400,000 axles a year for the feet of a toy robot. One design serves both the driven and the idle pair. From the foot's centre plane outward, each side has a plastic bearing at about 12.5 to 15 mm and a plastic wheel, 28 mm across, at 15.5 to 20.5 mm.

On one side a gear chamber runs from 4.3 to 12.5 mm. In a driven axle it holds a plastic gear with its outer face at 12.2 mm, which must turn with the axle. The gear goes on first, the axle then enters its bearings from the gear's side, and the wheels follow from both ends. All bores are sized to suit.

A stalled motor gives 80 mN·m, which one wheel may have to take alone. The robot weighs 10 N, and one wheel may carry all of it. Use is indoors, without service.

Three pieces must be pressed on, and none may be dragged over another's seat. So the axle is stepped: 2.5 mm for the wheels, 3 mm in the bearings and 3.5 mm for the gear. Each piece slides freely until it reaches its own knurl.

Cold-heading steel wire is extruded and upset to this shape without cutting chips, which suits 400,000 a year. It is then knurled and nickel plated.

A 5 mm collar, 0.9 mm thick, stops the gear. It lies 0.3 mm from the chamber's wall and so limits end play too. The steps at 15.5 mm set both wheels at their distance. The length is 41 mm, flush with the wheels.

The thin ends decide the strength. 80 mN·m on one wheel twists 2.5 mm with 26 MPa. 10 N acting about 3 mm outside the bearing bends it with some 20 MPa. Both are small for steel. The idle pair leaves the gear's seat empty, which costs less than a second tool.

CAD program (CadQuery, mm):

```python
"""Axle."""

import cadquery as cq

WHEEL_X = 15.5
WHEEL_W = 5
GEAR_X = (4.6, 7.3, 10.1, 12.2)  # the collar starts at the first, and the gear's outer face lies at the last; the two between are not used here
AXLE_D, WHEEL_SEAT_D, GEAR_SEAT_D = 3, 2.5, 3.5  # each seat has a shoulder, and nothing is pressed over another's knurl
GEAR_HUB_X = 5.5
AXLE_END = WHEEL_X + WHEEL_W
AXLE_PROFILE = [(WHEEL_SEAT_D - 0.5, -AXLE_END), (WHEEL_SEAT_D, 0.25 - AXLE_END), (WHEEL_SEAT_D, -WHEEL_X - 0.25), (AXLE_D, -WHEEL_X), (AXLE_D, GEAR_X[0]), (5, GEAR_X[0]), (5, GEAR_HUB_X),
                (GEAR_SEAT_D, GEAR_HUB_X), (GEAR_SEAT_D, GEAR_X[3] - 0.4), (AXLE_D, GEAR_X[3]), (AXLE_D, WHEEL_X), (WHEEL_SEAT_D, WHEEL_X + 0.25), (WHEEL_SEAT_D, AXLE_END - 0.25), (WHEEL_SEAT_D - 0.5, AXLE_END)]

result = (
    cq.Workplane("XY")
    .polyline([(-AXLE_END, 0)] + [(x, d / 2) for d, x in AXLE_PROFILE] + [(AXLE_END, 0)])
    .close()
    .revolve(360, (0, 0, 0), (1, 0, 0))
)
```
